- Task: join the rear eye of a pulling oil cylinder to its tube.
- Measured from the eye's axis along the cylinder, the eye, which is round with a radius of 58 mm, ends at 50 mm in a flat that is 40 mm wide along the eye's axis and 59 mm across it.
- The tube, 76 outside and 60 inside, begins at 72 mm. Its bore is free up to 82 mm.
- All three pieces become one welded part. It hangs beside a robot, and the eye's bearing goes in from the side away from the robot.
- It passes on a pull of 24 to 37 kN, which pulses with each cycle. There is no oil on this side, but the piston moves up to 0.4 m/s and the room behind it must breathe.
- Indoors, dusty. 60 a year.

It carries pull but no pressure, so a plain turned disc of S355 will do; that steel welds well to eye and tube.

- The disc is 76 across and 22 thick, which fills the gap between the two neighbours.
- A spigot of 59.8 mm, 8 long, centres the tube for welding.
- The rear edge has a 4 mm bevel.
- Round the eye's flat there are about 198 mm of weld. With a 3 mm throat that is 37,000 / (198 × 3) = 62 MPa. But the pull pulses by 13 kN, which is 22 MPa, and the root of a fillet weld bears a pulse of about 26 MPa for good, or 20 with the usual margin of 1.35. So the throat must be 4 mm, which brings the pulse down to 16 MPa. At the flat's 40 mm ends the rear bevel leaves at most 4.5 mm of the disc's face, too little for that weld's 5.7 mm leg. But the round eye curves away from the disc there, and the wedge between them must be filled out to the disc's rim, bevel included. That weld is 8.5 mm deep in the middle, 2.8 mm at the corners and 6.7 mm on average; even if the arc misses the innermost 2 mm, 4.7 mm are left.
- The front edge, at 72 mm, has a 4 mm bevel at 45° too, as the groove for the tube's weld. Without it disc and tube would meet flush with square edges, and a weld laid over them would grip little of the 8 mm wall. Filled, that is 226 × 4 = 904 mm² of weld, with 41 MPa at 37 kN and a pulse of 14 MPa.

A 4 mm hole lets the air in and out. It sits 25 mm off the axis, in the direction of the eye's width, and runs 20 mm deep from the spigot's end into a G1/8 port in the disc's side, 60 mm from the eye's axis. The port is tapped 10 mm deep and drilled 14, so the two meet behind the thread. A sintered bronze breather goes into the port. If its effective flow area is 8 mm² or more, hole and breather choke the air at full speed by at most 0.05 MPa, which is 140 N on the piston and doesn't matter.

A plain 3 mm hole right through, 26 mm off the axis, would suck dusty air at every stroke onto the wall on which the piston's seal runs. It would also open 4.5 mm beside the eye, too near for the 4 mm weld, whose leg is 5.7 mm. The port lies 3 mm behind the groove of the tube's weld and is 10 mm wide; even if the weld carried nothing over that width, its pulse would be 13,000 / (216 × 4) = 15 MPa. Weld the disc in with the port away from the robot, tap the port after welding, and screw the breather in last, with thread sealant.

The model, in CadQuery:

```python
"""Cylinder bottom."""

import math
import cadquery as cq

DRILL_POINT = 118
REAR_EYE_FLAT = 50
CYLINDER = (60, 76, 72, 385)  # bore, outside, from, to

BOTTOM_PROFILE = [(CYLINDER[1] / 2 - 4, REAR_EYE_FLAT), (CYLINDER[1] / 2, REAR_EYE_FLAT + 4), (CYLINDER[1] / 2, CYLINDER[2] - 4), (CYLINDER[1] / 2 - 4, CYLINDER[2]), (CYLINDER[0] / 2 - 0.1, CYLINDER[2]),
                  (CYLINDER[0] / 2 - 0.1, CYLINDER[2] + 7), (CYLINDER[0] / 2 - 1.1, CYLINDER[2] + 8)]
BREATHER_PORT = (-CYLINDER[1] / 2, 0, REAR_EYE_FLAT + 10)  # G1/8, away from the robot; tapped after welding
PORT_THREAD = (9.73, 0.907, 10, 14)  # diameter, pitch, depth, the drill's depth
BOTTOM_VENT = (-25, 0, BOTTOM_PROFILE[-1][1])  # the room behind the piston breathes through the port


def make_cylinder_bottom():
    body = (
        cq.Workplane("XZ")
        .polyline([(0, BOTTOM_PROFILE[0][1]), *BOTTOM_PROFILE, (0, BOTTOM_PROFILE[-1][1])])
        .close()
        .revolve(360, (0, 0, 0), (0, 1, 0))
    )

    vent = cq.Workplane("XY", origin=BOTTOM_VENT).circle(4 / 2).extrude(BREATHER_PORT[2] - BOTTOM_VENT[2])

    d, pitch, depth, drilled = PORT_THREAD
    core = (d - pitch) / 2
    point = core / math.tan(math.radians(DRILL_POINT / 2))
    port = (
        cq.Workplane("XZ", origin=BREATHER_PORT)
        .polyline([(-1, 0), (-1, d / 2), (depth, d / 2), (depth, core), (drilled, core), (drilled + point, 0)])
        .close()
        .revolve(360, (0, 0, 0), (1, 0, 0))
    )

    return body.cut(vent).cut(port)


result = make_cylinder_bottom()
```
